A hood of about 0.3 kg on a pool robot swings on two arms; design the left one. Take the pin's axis as origin, X forward, Y up, Z inboard, with the hood shut.
- The pin is 4 mm, in a fork with a 9 mm gap centred on Z 0.
- The hood's two bosses face down at Y −1, at X 52 and X 70, both at Z 7. They take 3.5 mm screws from below.
- The hood opens by 100 degrees, nose upward. A fixed shell's edge, ahead of the pin and above it, reaches 31 mm from the axis, and the arm must pass round it.
- Fully open, the arm rests against a fixed stop at X 21, Y 6.
- It is often under chlorinated water and gets no grease.
- 40,000 a year.

A straight arm from pin to hood would strike the fixed edge as the hood rises. So the arm drops from the pin and then follows an arc about it, with a middle radius of 39.5 mm. At 12 mm width its inner edge runs at 33.5 mm and clears the shell's edge by more than 2 mm through the whole swing.

The straight leg points 100 degrees below the forward line. After 100 degrees of opening it lies level, with its upper edge 6 mm above the pin, flat against the stop. The stop therefore needs no extra lug.

Glass-filled PBT is stiff and takes up little water, which keeps a 4 mm thick neck true. The eye is 8 mm long in the 9 mm gap, with a 4.2 mm bore. A 3.3 mm foot reaches inboard under the bosses, and a gusset ties it to the neck. The mould parts down the middle of the neck; a slide forms the foot's face and its holes.

The model, in FreeCAD:

```python
"""Left hinge arm."""

import math
import FreeCAD as App
import Part
from FreeCAD import Vector

DRAFT = 0.6  # least draft, degrees
SCREW = {2.9: (5.5, 2.4, 2.3, 3.2, 6), 3.5: (6.6, 2.9, 2.8, 3.9, 7), 4.2: (8, 3.5, 3.3, 4.6, 8.4)}
HINGE_X = -108
HINGE_Y = 104
HINGE_Z = 207
HOOD_OPENS = 100
ARM_THICK = 4
ARM_WIDTH = 12
ARM_R = 39.5
EYE_LENGTH = 8
PIN_D = 4
FOOT = 3.3
FOOT_Z = 206
ARM_SCREWS = [(-56, 97), (-38, 97)]


def slope(length, degrees=DRAFT):
    return abs(length) * math.tan(math.radians(degrees))


def polar(r, degrees):
    return Vector(r * math.cos(math.radians(degrees)), r * math.sin(math.radians(degrees)), 0)


def rectangle(x0, x1, y0, y1, z):
    return Part.makePolygon([Vector(x0, y0, z), Vector(x1, y0, z), Vector(x1, y1, z), Vector(x0, y1, z), Vector(x0, y0, z)])


def foot_holes(side):
    return [
        Part.makeCylinder(SCREW[3.5][3] / 2, FOOT + 2, Vector(x - HINGE_X, FOOT_Z - HINGE_Z + 1, side * (HINGE_Y - y)), Vector(0, -1, 0))
        for x, y in ARM_SCREWS
    ]


def neck_outline(top):
    """The round eye end, the straight shank and the curved neck, up to the foot's top."""
    w = ARM_WIDTH / 2
    outer, inner = ARM_R + w, ARM_R - w

    def shank(along, across):
        return polar(along, -HOOD_OPENS) + polar(across, 90 - HOOD_OPENS)

    eye_near, eye_far = shank(0, w), shank(0, -w)
    bend_far, bend_tip = shank(ARM_R, -w), shank(outer, 0)
    bend_near = shank(math.sqrt(inner**2 - w**2), w)
    outer_end = Vector(math.sqrt(outer**2 - top**2), top, 0)
    inner_end = Vector(math.sqrt(inner**2 - top**2), top, 0)
    c = w * math.sqrt(0.5)
    curves = [
        Part.Arc(eye_near, shank(-w, 0), eye_far),
        Part.LineSegment(eye_far, bend_far),
        Part.Arc(bend_far, shank(ARM_R + c, -c), bend_tip),
        Part.Arc(bend_tip, polar(outer, -HOOD_OPENS / 2), outer_end),
        Part.LineSegment(outer_end, inner_end),
        Part.Arc(inner_end, polar(inner, -HOOD_OPENS / 2), bend_near),
        Part.LineSegment(bend_near, eye_near),
    ]
    return Part.Wire([curve.toShape() for curve in curves])


def hinge_arm():
    """Swan neck about the pin: X toward the nose, Y up, and the foot on the -Z side."""
    top, toe, half = FOOT_Z - HINGE_Z, ARM_SCREWS[-1][0] - HINGE_X + 6, ARM_THICK / 2

    neck = Part.Face(neck_outline(top)).extrude(Vector(0, 0, ARM_THICK))
    neck.translate(Vector(0, 0, -half))

    web_points = [(ARM_R, top - 19), (toe, top - 6), (toe, top), (ARM_R, top), (ARM_R, top - 19)]
    web = Part.Face(Part.makePolygon([Vector(x, y, -half) for x, y in web_points])).extrude(Vector(0, 0, ARM_THICK))

    eye = Part.makeCylinder((ARM_WIDTH - 3) / 2, EYE_LENGTH, Vector(0, 0, -EYE_LENGTH / 2))

    x0, y0, y1 = ARM_R + 6.5, top - FOOT - 0.05, top + 1
    end = ARM_SCREWS[0][1] - HINGE_Y - 4.5
    inset = slope(end + half)
    foot = Part.makeLoft(
        [rectangle(x0, toe, y0, y1, -half), rectangle(x0 + inset, toe - inset, y0 + inset, y1 - inset, end)],
        True,
        True,
    )
    foot = foot.cut(Part.makeBox(toe + 1 - ARM_R, 2, 20 + half, Vector(ARM_R, top, -20)))

    arm = neck.fuse(web).removeSplitter()
    arm = arm.fuse(eye).fuse(foot).removeSplitter()

    pin_hole = Part.makeCylinder((PIN_D + 0.2) / 2, EYE_LENGTH + 2, Vector(0, 0, -EYE_LENGTH / 2 - 1))
    for hole in [pin_hole] + foot_holes(-1):
        arm = arm.cut(hole)
    return arm.removeSplitter()


result = hinge_arm().mirror(Vector(0, 0, 0), Vector(0, 0, 1))
Part.show(result)
```
